Two oil hoses leave an energy chain at the crane's boom head and go on to a cylinder below. They must part there by hand, because the jib comes off. Design the bracket for the two couplings.

It is welded to the front edge of a level steel shelf, 42 mm wide and 6 mm thick, its corners rounded to 4 mm. The couplings are bulkhead types with M16 × 1.5 threads, hexagons 24 mm across flats and sleeves 28 mm across. They sit side by side, about 82 mm ahead of the shelf's edge and level with it, and point forward and 45° down, so that the hoses hang toward the cylinder without a kink. Gloved fingers must reach each sleeve. Connecting one takes a push of 200 N. Outdoor use, 20 a year.

The couplings need a face that leans at 45°, some way out from a level edge. A folded strip gives that in one piece: 4 mm S235, laser-cut, bent twice and painted.

From the shelf it runs 28 mm level, then 40 mm down at 45°, then turns square and rises 60 mm as the coupling face. The holes are 16.5 mm, 36 mm up that face, so the nuts stay clear of the bend. They are 48 mm apart, which leaves 20 mm between the sleeves for fingers. That makes the strip 84 mm wide, twice the shelf.

Only 34 mm of its root is held, between the shelf's rounded corners. A 200 N push acts 56 mm from the weld, so 11.2 N m on 34 × 4 mm gives 124 MPa. S235 is enough, and it folds easily to the 4 mm inner radius.

CAD program (CadQuery, mm):

```python
"""Hose bracket. Carries the couplings of the jib cylinder's hoses, ahead of the chain; they point down toward the cylinder.
The origin is the middle of the boom's pivot, -y is forward and z is up; the middle of the shelf's front edge lies at (151, -1370, 102)."""

from math import cos, radians, sin, sqrt, tan
import cadquery as cq

CHAIN_X = 151
CHAIN_MOVING = (-1355, -1330)
CHAIN_END_Z = 105
HOSE_BRACKET_T, HOSE_BRACKET_W, HOSE_BRACKET_LEGS, HOSE_SLANT = 4, 84, (28, 40, 60), 45
JIB_COUPLERS = [(x, 36) for x in (-24, 24)]  # on its last leg


def swung(point, angle):
    """A (y, z) place, raised about the origin."""
    a = radians(angle)
    return cq.Vector(0, point[0] * cos(a) + point[1] * sin(a), point[1] * cos(a) - point[0] * sin(a))


BRACKET_ROOT = cq.Vector(CHAIN_X, CHAIN_MOVING[0] - 15, CHAIN_END_Z - 3)
BRACKET_KNEE = BRACKET_ROOT - cq.Vector(0, HOSE_BRACKET_LEGS[0], 0)
BRACKET_FOOT = BRACKET_KNEE + swung((-HOSE_BRACKET_LEGS[1], 0), -HOSE_SLANT)
BRACKET_TIP = BRACKET_FOOT + swung((0, HOSE_BRACKET_LEGS[2]), -HOSE_SLANT)

# from the middle of the sheet to its upper face, at each end and bend
half = HOSE_BRACKET_T / 2
to_root = cq.Vector(0, 0, half)
to_knee = cq.Vector(0, -half * tan(radians(HOSE_SLANT / 2)), half)
to_foot = cq.Vector(0, 0, half * sqrt(2))
to_tip = swung((half, 0), -HOSE_SLANT)

outline = [
    BRACKET_ROOT + to_root,
    BRACKET_KNEE + to_knee,
    BRACKET_FOOT + to_foot,
    BRACKET_TIP + to_tip,
    BRACKET_TIP - to_tip,
    BRACKET_FOOT - to_foot,
    BRACKET_KNEE - to_knee,
    BRACKET_ROOT - to_root,
]


def edge_at(point):
    return cq.selectors.NearestToPointSelector(point.toTuple())


bracket = (
    cq.Workplane("YZ", origin=(CHAIN_X - HOSE_BRACKET_W / 2, 0, 0))
    .polyline([(p.y, p.z) for p in outline])
    .close()
    .extrude(HOSE_BRACKET_W)
)

# bends, with an inner radius of one thickness
bracket = (
    bracket.edges(edge_at(BRACKET_KNEE + to_knee) + edge_at(BRACKET_FOOT - to_foot))
    .fillet(2 * HOSE_BRACKET_T)
)
bracket = (
    bracket.edges(edge_at(BRACKET_KNEE - to_knee) + edge_at(BRACKET_FOOT + to_foot))
    .fillet(HOSE_BRACKET_T)
)

# coupler holes
COUPLER_FACE = cq.Plane(
    origin=(BRACKET_FOOT - to_tip).toTuple(),
    xDir=(1, 0, 0),
    normal=swung((-1, 0), -HOSE_SLANT).toTuple(),
)
couplers = (
    cq.Workplane(COUPLER_FACE)
    .pushPoints(JIB_COUPLERS)
    .circle(16.5 / 2)
    .extrude(-HOSE_BRACKET_T)
)

result = bracket.cut(couplers)
```
